We need one metal contact for two jobs on the robot's sealed box: two carry the charging current, 1 A at 25.2 V, and two sense pool water. That makes four a robot, 160,000 a year.

The plastic wall is 3.6 mm thick, measured from the contact's seat. Its hole is 3.2 mm, with a recess 5.3 mm across at the outside for an O-ring of 2.8 x 1.5 mm, which lies centred 1.1 mm below the seat. Above the seat there is a hexagonal pocket, 6.15 mm across flats and 1 mm deep, to hold the contact still while its nut is tightened. Inside go a 0.5 mm ring terminal and an M3 nut, 2.4 mm high. The charger's sockets want a round 3 mm pin that ends 7.5 mm above the seat. In the charging port two of them stand 8 mm apart. Chlorinated water, always.

With 160,000 a year of a small pin with a collar, cold heading from wire wastes almost nothing, and the thread can be rolled. Stainless 316, passivated, stands up to the chlorinated water.

The collar is a hexagon, 6 mm across flats, formed in the second blow. It fits the pocket, so nobody has to hold the pin while the nut goes on. At 1.4 mm thick it stands 0.4 mm out of the pocket, and in the charging port 2 mm stays free between the two collars when flats face each other.

The shank is 9 mm long. Wall, terminal and nut take 6.5 mm, which leaves 2.5 mm over. Its first 2.5 mm stay smooth, because the O-ring seals there and a thread would leak and cut it. The nose is 3 mm across, ends at 7.5 mm and has a 0.5 mm chamfer to lead it into the charger's plug.

The model, in build123d:

```python
"""Contact pin. A charging pin or water electrode: nose, hexagonal collar on z = 0, and M3 shank."""

import math
from build123d import *

UP = (0, 0, 1)
PIN_D = 3
CONTACT_SHANK = 9
CONTACT_NOSE = 7.5
COLLAR_FLATS = 6
COLLAR_T = 1.4


def polar(r, degrees, centre=(0, 0)):
    return centre[0] + r * math.cos(math.radians(degrees)), centre[1] + r * math.sin(math.radians(degrees))


def figure(plane, points):
    """A polygon on plane."""
    return Face(Wire.make_polygon([plane.from_local_coords(p) for p in points]))


def prism(plane, points, length):
    return Solid.extrude(figure(plane, points), plane.z_dir * length)


def turned(points, at=(0, 0, 0), way=UP):
    """The solid of a half section, given as (radius, height)."""
    return Plane(at, z_dir=way).location * Solid.revolve(figure(Plane.XZ, points), 360, Axis.Z)


def hexagon(plane, flats, length):
    """A hexagonal prism with two corners on the plane's x."""
    return prism(plane, [polar(flats / math.sqrt(3), 60 * k) for k in range(6)], length)


r = PIN_D / 2
with BuildPart() as pin:
    add(turned([(0, -CONTACT_SHANK), (r, -CONTACT_SHANK), (r, CONTACT_NOSE - 0.5), (r - 0.5, CONTACT_NOSE), (0, CONTACT_NOSE)]))
    add(hexagon(Plane.XY, COLLAR_FLATS, COLLAR_T))

result = pin.part
```
